- This pin carries the two spider gears of a scooter's differential and drives them round.
- Measured from the pin's middle, on the axle's axis:
  - each gear loads the pin 11.6 mm out, the two in opposite directions
  - the carrier supports it from 16.5 to 27.5 mm out, at both ends
  - a 3 mm locking pin crosses it 22 mm out, at one end
- Axle torque is 42 N m at peak, shared equally.
- The gears turn on the pin only in bends, in grease.
- Gear bores and carrier holes are made to suit. The gears' tooth roots are 10.6 mm across at the small end, and 1 mm of wall must stay.
- The ends must not stand out of the carrier.
- 20,000 a year are needed.

Bending decides the diameter. The carrier pushes on each end with 42 / (2 × 0.0215) = 980 N, which gives 980 × 9.9 = 9,700 N mm at the gear. An 8 mm pin then sees 9,700 / 50.3 = 193 MPa. It also leaves the gears more than 1 mm of wall.

The gears slide on it under load, so the surface must be hard and the core tough: 16MnCr5, case hardened. A plain pin needs no lathe. It is cut from wire and chamfered in a header, cross drilled while soft, hardened, and ground without centres to 7.99 mm.

At 53 mm long it stays 1 mm below the carrier's surface at each end. The cross hole is 3.2 mm, so the 3 mm locking pin drops through without reaming. It lies within the carrier's wall, away from the highest bending.

The part in build123d (millimetres):

```python
"""Cross pin."""

from build123d import *

CROSS_PIN_D = 8
CROSS_PIN_LENGTH = 53
LOCK_PIN_R = 22


def outline(points, plane=Plane.XY):
    """A polygon through (a, b) or (a, b, corner radius)."""
    with BuildSketch(plane) as sketch:
        Polygon(*[p[:2] for p in points], align=None)
        for p in points:
            if len(p) == 3:
                fillet(sketch.vertices().sort_by_distance((p[0], p[1], 0))[0], p[2])
    return sketch.sketch


def section(points, origin=0, centre=(0, 0)):
    """The half section of a round body, from (radius, station) or (radius, station, corner radius)."""
    return outline([(p[0], p[1] - origin, *p[2:]) for p in points], Plane((*centre, 0), x_dir=(1, 0, 0), z_dir=(0, -1, 0)))


def stepped(steps, end, chamfer=0.5):
    """The contour of a shaft from (diameter, station where it starts[, chamfer]); outer corners are chamfered."""
    points = []
    for k, (d, start, *own) in enumerate(steps):
        stop = steps[k + 1][1] if k + 1 < len(steps) else end
        before, after = steps[k - 1][0] if k else 0, steps[k + 1][0] if k + 1 < len(steps) else 0
        c = own[0] if own else chamfer
        first, last = (c if d - other > 2 * c + 0.01 else 0 for other in (before, after))
        points += [(d / 2 - first, start), (d / 2, start + first)] if first else [(d / 2, start)]
        points += [(d / 2, stop - last), (d / 2 - last, stop)] if last else [(d / 2, stop)]
    return points


def shaft_section(contour, origin=0, centre=(0, 0)):
    return section([(0, contour[0][1]), *contour, (0, contour[-1][1])], origin, centre)


with BuildPart() as pin:
    revolve(shaft_section(stepped([(CROSS_PIN_D - 0.01, -CROSS_PIN_LENGTH / 2)], CROSS_PIN_LENGTH / 2)), Axis.Z)
    with Locations((0, 0, LOCK_PIN_R)):
        Cylinder(1.6, 10, rotation=(0, 90, 0), mode=Mode.SUBTRACT)

result = pin.part
```
